A motor rotor that turns at 24,000 rpm is balanced by adding small M3 x 5 set screws near its ends, and this piece carries them at the rear end. Take the rear face of the rotor's steel core as zero and measure rearwards. The piece sits on a ground shaft seat, 22.04 mm in diameter, that runs from 0 to 15 mm, and it has to stay tight there at full speed. An aluminium end ring stands on the core from 0 to 7 mm, 39 mm outside, with a bore that opens from 28 to 29 mm. The fixed winding around it all has a bore of 47.5 mm, but the finished rotor goes in from the front, this end first, through the stator core's bore of 40 mm. The screws must be reachable from the rear, at enough angles to correct unbalance in any direction. We build 3,000 rotors a year, with one of these on each.

The screws need radius, but the aluminium ring is in the way close to the core. So the piece is a disc on a hub: the 27 mm hub reaches the core through the aluminium ring with 0.5 mm to spare, and the 39 mm disc, 6 mm thick, begins 9 mm out, 2 mm clear of that ring. It passes through the stator core's bore with 0.5 mm to spare all round, so it can't be made much larger.

Twelve M3 holes on a 33 mm circle give a place every 30°. They go right through, and a 5 mm screw is hidden in the 6 mm disc. At full speed a screw of about 0.2 g pulls outward with some 20 N, little for the 1.5 mm of steel outside it.

It is turned from C45 and drilled, and its bore is ground to 22.00 mm for a 0.04 mm shrink fit. The hub end of the bore has a lead-in, since that end goes on first.

The model, in OpenSCAD:

```openscad
// Balance ring. z = 0 is the disc's rear face, and z runs forward to the
// rotor core's rear face at z = 15.

$fn = 96;

ROTOR_BORE = 22;
RING_OD = 39;
RING_HUB = 27;
RING_THICK = 6;
RING_LONG = 15;
TRIM = 3;
TRIM_HOLES = 12;
TRIM_CIRCLE = 33;

eps = 0.01;

// Revolves a list of [diameter, z] about Z.
module turned(profile) {
    rotate_extrude()
        polygon([for (p = profile) [p[0] / 2, p[1]]]);
}

RING_OUT = [
    [RING_HUB - 1, RING_LONG],
    [RING_HUB, RING_LONG - 0.5],
    [RING_HUB, RING_THICK],
    [RING_OD - 1, RING_THICK],
    [RING_OD, RING_THICK - 0.5],
    [RING_OD, 0]
];

function ring_bore(d) = [[d, 0], [d, RING_LONG - 0.5], [d + 1, RING_LONG]];

bore = ROTOR_BORE;

module balance() {
    difference() {
        turned(concat(RING_OUT, ring_bore(bore)));
        for (i = [0 : TRIM_HOLES - 1])
            rotate([0, 0, i * 360 / TRIM_HOLES])
                translate([TRIM_CIRCLE / 2, 0, -eps])
                    cylinder(d = TRIM, h = RING_THICK + 2 * eps);  // M3
    }
}

balance();
```
